First segment of a robot hand's index finger, between palm and fingertip segment. Datum: centre of the knuckle hinge, x along it, y to the back, z outward, in mm.

- Knuckle: turns 80° on a 2.5 mm pin between palm cheeks 13.2 apart and 8 across. The palm's notch face slopes 32°.
- Outer hinge: at 0.7/−5.7/37.5, tipped 19° toward the palm, turning 70°. The next segment's knuckle is 11.2 wide and 8 across; its pin is 2.5 × 16.
- A return spring sits round each pin: 5.7 across, 6.7 long, 10 mm legs of 0.7 wire leaving 2.5 behind the hinge line, 3 to each side.
- A 0.7 mm tendon pulls up to 45 N, arriving 6 in front of the knuckle and guided by ceramic eyelets 4 across and 2.5 long.
- The neighbouring finger leaves 13 mm beside the knuckle's centre.
- A 20 N sideways knock lands 69 from the knuckle's axis and 33 from the outer hinge's.
- Indoors, handled by visitors; 200 a year.

Both hinges need pockets and bearing faces that supports would spoil, so the segment is powder-printed in PA12. Its pin and spring holes are drilled to size afterwards.

The knuckle is a barrel 12.6 mm wide, which leaves 0.3 mm a side between the cheeks. A 7.2 mm pocket in its middle takes the spring and leaves two lugs of 2.7 mm on the pin, 9.9 mm apart between their middles. The knock puts 20 × 69 / 9.9 = 139 N on a lug, or 139 / (2.7 × 5.25) = 10 MPa beside the bore.

At the outer hinge the segment forms the fork. The knock puts 20 × 33 / 11.2 = 59 N on a cheek; the thinner, 2.3 mm thick, sees 59 / (2.3 × 5.5) = 5 MPa.

Flat faces behind each pin stop the finger open, and wedge faces in front stop it closed. An eyelet sits just under each wedge face, joined by a straight 2 mm channel, so the line does not rub on nylon where it turns.

CAD program (CadQuery, mm):

```python
"""Index finger base."""

import math
import cadquery as cq

FIT = 0.2
LEAD_IN = 0.3


class Fork:
    def __init__(self, pin, half, dome=(7.5, 5.4), shroud=1.7):
        self.pin, self.half, self.dome, self.shroud = pin, half, dome, shroud


ROOT_FORK, OUTER_FORK = Fork(20, 6.3), Fork(16, 5.6)


class Hinge:
    def __init__(self, bend, slope, lever, fork=OUTER_FORK, entry=-1, play=0.3, aim=20):
        self.bend, self.slope, self.lever, self.fork = bend, slope, lever, fork
        self.entry, self.play, self.aim = entry, play, aim


middle = cq.Location((0.7, -5.7, 37.5), (19, 0, 0))
first, second = Hinge(80, 32, 3.9, ROOT_FORK, entry=1), Hinge(70, 31, 4.9)
rows = [
    (0, 0, -4, 23.5, 18, 2.7), (0, -0.5, 1, 22.5, 17.5, 2.6), (0.2, -1.3, 11, 19, 17, 2.2), (0.4, -2.5, 22, 18.5, 17, 2.1),
    (0.6, -4.5, 32, 19, 17, 2.1), (0.8, -8.5, 42, 18.5, 16.5, 2.1), (1.2, -16.5, 52, 17.5, 15, 2.1), (1.3, -25, 60.5, 16, 13.5, 2.1),
    (1.4, -30.5, 65.5, 14.5, 12, 2.1)]
TIP_DOME = 8
LIP_R, NOTCH_DEPTH = 1.5, 24
CHEEK_R = 4
CHEEK_FOOT = 5
HINGE_PIN_D = 2.5
HEAD_D = 4
RUNNING_D = 2.75
TIP_ROOM = 0.2
COIL_R = 2.5
COIL_LEAD = 6
LEG_LEAN = 8
POCKET_W, POCKET_R, LEG_HOLE_D, LEG_HOLE_L = 7.2, 3.1, 1, 10.8
DRILL_STOCK, DRILL_POINT = 0.05, 118  # the holes for pins and legs are printed this much under size, and then drilled
CHANNEL_D = 2
EYELET_D = 4
EYELET_L = 2.5
FAR = 100  # past any face


def eased(stations, values, at):
    """The value at a station, on a smooth curve through the given ones that never overshoots them."""
    k = min(max(sum(s <= at for s in stations) - 1, 0), len(values) - 2)
    rates = [(b - a) / (v - u) for a, b, u, v in zip(values, values[1:], stations, stations[1:])]
    slopes = [rates[0], *(2 * p * q / (p + q) if p * q > 0 else 0 for p, q in zip(rates, rates[1:])), rates[-1]]
    step = stations[k + 1] - stations[k]
    t = (at - stations[k]) / step
    return (1 - t) ** 2 * ((1 + 2 * t) * values[k] + t * step * slopes[k]) + t * t * ((3 - 2 * t) * values[k + 1] + (t - 1) * step * slopes[k + 1])


def even(rows, stations, count):
    """Faired rows at even steps: a loft through uneven sections bulges."""
    steps = [stations[0] + (stations[-1] - stations[0]) * k / (count - 1) for k in range(count)]
    rows = [[eased(stations, column, at) for column in zip(*rows)] for at in steps]
    return [rows[0], *([(a + 4 * b + c) / 6 for a, b, c in zip(*three)] for three in zip(rows, rows[1:], rows[2:])), rows[-1]]


def distances(points):
    return [sum(math.dist(a, b) for a, b in zip(points[:k], points[1:])) for k in range(len(points))]


def oval(fullness, count):
    """Points round a unit superellipse, from the middle of its back."""
    ways = [(-math.sin(math.tau * k / count), math.cos(math.tau * k / count)) for k in range(count)]
    sizes = [(abs(u) ** fullness + abs(v) ** fullness) ** (1 / fullness) for u, v in ways]
    return [(u / size, v / size) for (u, v), size in zip(ways, sizes)]


def ring(points):
    edge = cq.Edge.makeSpline(points, periodic=True, parameters=[float(k) for k in range(len(points) + 1)])
    return cq.Wire.assembleEdges([edge])


def section_plane(centre, way):
    return cq.Plane(centre, way.cross(cq.Vector(1, 0, 0)).cross(way), way)


def digit_ring(plane, width, depth, fullness):
    points = [plane.toWorldCoords((u * width / 2, v * depth / 2)) for u, v in oval(fullness, 16)]
    return ring(points[2:] + points[:2])


def digit_skin(rows):
    """A loft square to the rows' centre line, closed by a dome."""
    rows = even(rows, distances([row[:3] for row in rows]), 20)
    centres = [cq.Vector(*row[:3]) for row in rows]
    planes = [section_plane(c, b - a) for a, c, b in zip([centres[0], *centres], centres, [*centres[1:], centres[-1]])]
    rings = [digit_ring(plane, *row[3:]) for plane, row in zip(planes, rows)]
    width, depth, fullness = rows[-1][3:]
    end = planes[-1]
    for turn in map(math.radians, (22, 42, 59, 73, 84)):
        size = math.cos(turn) * (1 - 0.12 * math.sin(turn))
        crown = cq.Plane(end.toWorldCoords((0, 0, TIP_DOME * math.sin(turn))), end.xDir, end.zDir)
        rings.append(digit_ring(crown, width * size, depth * size, fullness))
    return cq.Workplane(obj=cq.Solid.makeLoft(rings))


def tan(degrees):
    return math.tan(math.radians(degrees))


def turn_x(degrees):
    return cq.Location((0, 0, 0), (degrees, 0, 0))


def turn_y(degrees):
    return cq.Location((0, 0, 0), (0, degrees, 0))


def face_slope(hinge, side):
    return hinge.slope if side < 0 else hinge.bend - hinge.slope


def eyelet_place(hinge, side):
    """The middle of an eyelet that lies just under a notch's face. Its z points into the notch, tipped toward the palm to share the tendon's turn."""
    slope = face_slope(hinge, side)
    turn = turn_y(180 if side > 0 else 0) * turn_x(hinge.aim)
    skew = cq.Plane(turn).zDir.getAngle(cq.Plane(turn_x(-side * slope)).zDir * -side)
    sunk = (EYELET_L * math.cos(skew) + EYELET_D * math.sin(skew)) / 2
    return cq.Location((0, -hinge.lever, side * (hinge.lever * tan(slope) + sunk / math.cos(math.radians(slope))))) * turn


def pin_seat(hinge):
    """Where a pin's head bears on the near cheek; z points out of the cheek."""
    return turn_y(90 * hinge.entry) * cq.Location((0, 0, hinge.fork.pin / 2 + TIP_ROOM))


def pin_depth(hinge):
    return hinge.fork.pin + TIP_ROOM


def bore_mouths(hinge):
    """Both ends of a knuckle's bore; z points out of it."""
    return [turn_y(90 * side) * cq.Location((0, 0, hinge.fork.half)) for side in (-1, 1)]


def leg_place(side):
    """Where a leg leaves the coil of its spring; z runs out along the leg."""
    lean, way = (0, 0) if side > 0 else (-LEG_LEAN, 180)
    return turn_x(lean) * cq.Location((side * COIL_LEAD / 2, COIL_R, 0)) * turn_y(way)


def notch(hinge, side, cheeks=False):
    """All that a link gives up at a hinge: what lies beyond the slit behind the pin, and a wedge before it; but for its cheeks, if it keeps them."""
    mouth = side * NOTCH_DEPTH * tan(face_slope(hinge, side))
    cut = (
        cq.Workplane("YZ", origin=(-FAR, 0, 0))
        .polyline([(FAR, 0), (0, 0), (-NOTCH_DEPTH, mouth), (-FAR, mouth), (-FAR, -side * FAR), (FAR, -side * FAR)])
        .close()
        .extrude(2 * FAR)
    )
    if cheeks:
        cut = cut.cut(cq.Workplane("YZ").cylinder(2 * FAR, CHEEK_R))
    return cut


def lip(segment, hinge, side, frame=cq.Location()):
    """The edge where a notch's face meets the skin."""
    normal = cq.Plane(frame * turn_x(-side * face_slope(hinge, side))).zDir
    face = max(segment.faces("%PLANE").vals(), key=lambda flat: -side * flat.normalAt().dot(normal))
    return max(face.Edges(), key=lambda edge: edge.Length())


def cheek_rooms(half, play):
    """Where the cheeks stand, from so far to each side of the middle."""
    width = 2 * (CHEEK_R + play)
    return (
        cq.Workplane("YZ", origin=(half, 0, 0))
        .center(0, -CHEEK_FOOT / 2)
        .slot2D(CHEEK_FOOT + width, width, 90)
        .extrude(FAR)
        .mirror("YZ", union=True)
    )


def knuckle(hinge, play=0):
    """The barrel that turns on the pin, with the dome that covers the back of the hinge as it bends.

    With play it is their hollow in the inner link, whose floor leads the spring's leg into its hole.
    """
    floor = cq.Plane(leg_place(-1) * turn_x(90)) if play else cq.Plane((0, POCKET_R, 0), (1, 0, 0), (0, -1, 0))
    length, height = (size + play for size in hinge.fork.dome)
    return (
        cq.Workplane("XY")
        .ellipseArc(length, height, 180, 360, startAtCurrent=False)
        .close()
        .revolve(360, (0, 0, 0), (1, 0, 0))
        .intersect(cq.Workplane(floor).rect(FAR, FAR).extrude(-FAR))
        .union(cq.Workplane("ZY").cylinder(2 * (hinge.fork.half + play), CHEEK_R + play))
    )


def leg_hole(side):
    return cq.Workplane(cq.Plane(leg_place(side))).circle((LEG_HOLE_D - DRILL_STOCK) / 2).extrude(LEG_HOLE_L)


def pin_hole(drill, depth):
    """Down from z = 0, with a lead-in, and the drill's point under its depth."""
    radius = (drill - DRILL_STOCK) / 2
    bottom = -depth - (radius - FIT) / tan(DRILL_POINT / 2)
    return (
        cq.Workplane("XZ")
        .polyline([(0, 0), (radius + LEAD_IN, 0), (radius, -LEAD_IN), (radius, -depth), (FIT, bottom), (0, bottom)])
        .close()
        .revolve(360, (0, 0, 0), (0, 1, 0))
        .val()
    )


def knuckle_ways(hinge):
    """In the outer link: the spring's pocket, the pin's running bore, the sockets for the cheeks, and the hole for the spring's leg."""
    shroud = -hinge.fork.shroud
    ways = (
        cq.Workplane("YZ", origin=(-POCKET_W / 2, 0, 0))
        .moveTo(0, POCKET_R)
        .lineTo(POCKET_R, POCKET_R)
        .lineTo(POCKET_R, -2 * CHEEK_R)
        .threePointArc((0, -2 * CHEEK_R - POCKET_R), (-POCKET_R, -2 * CHEEK_R))
        .lineTo(-POCKET_R, shroud - CHEEK_R)
        .lineTo(-CHEEK_R, shroud - CHEEK_R)
        .lineTo(-CHEEK_R, shroud)
        .lineTo(-POCKET_R, shroud)
        .lineTo(-POCKET_R, 0)
        .tangentArcPoint((POCKET_R, POCKET_R))
        .close()
        .extrude(POCKET_W)
    )
    for mouth in bore_mouths(hinge):
        ways = ways.union(pin_hole(RUNNING_D, hinge.fork.half).moved(mouth))
    return ways.union(cheek_rooms(hinge.fork.half, hinge.play)).union(leg_hole(1))


def fork_ways(hinge):
    """In the inner link: the knuckle's hollow, the pin's blind hole, the way and the seat of its head, and the hole for the spring's leg."""
    seat = cq.Workplane(cq.Plane(pin_seat(hinge)))
    head_way = seat.circle(HEAD_D / 2 + 2 * FIT).extrude(hinge.fork.pin / 2)
    # The seat runs out into the notch, from where a blade gets under the head
    width = HEAD_D + 4 * FIT
    blade_way = seat.center(0, -CHEEK_R / 2).slot2D(CHEEK_R + width, width, 90).extrude(CHEEK_R)
    return (
        knuckle(hinge, hinge.play)
        .cut(cheek_rooms(hinge.fork.half + hinge.play, FIT / 2))
        .union(pin_hole(HINGE_PIN_D, pin_depth(hinge)).moved(pin_seat(hinge)))
        .union(head_way)
        .union(blade_way)
        .union(leg_hole(-1))
    )


def channel(start, end):
    return cq.Solid.makeCylinder(CHANNEL_D / 2, (end - start).Length, start, end - start)


def eyelet_seat(place):
    return (
        cq.Workplane(cq.Plane(place))
        .workplane(offset=-EYELET_L / 2)
        .circle((EYELET_D + FIT) / 2)
        .extrude(4 * EYELET_L)
    )


segment = (
    digit_skin(rows)
    .cut(notch(first, 1))
    .cut(notch(second, -1, cheeks=True).val().moved(middle))
)
segment = segment.newObject([lip(segment, first, 1), lip(segment, second, -1, middle)]).fillet(LIP_R)
segment = (
    segment.union(knuckle(first))
    .cut(knuckle_ways(first))
    .cut(fork_ways(second).val().moved(middle))
)
base_eyelets = [eyelet_place(first, 1), middle * eyelet_place(second, -1)]
for place in base_eyelets:
    segment = segment.cut(eyelet_seat(place))
segment = segment.cut(channel(*(cq.Vector(*place.toTuple()[0]) for place in base_eyelets)))

result = segment
```
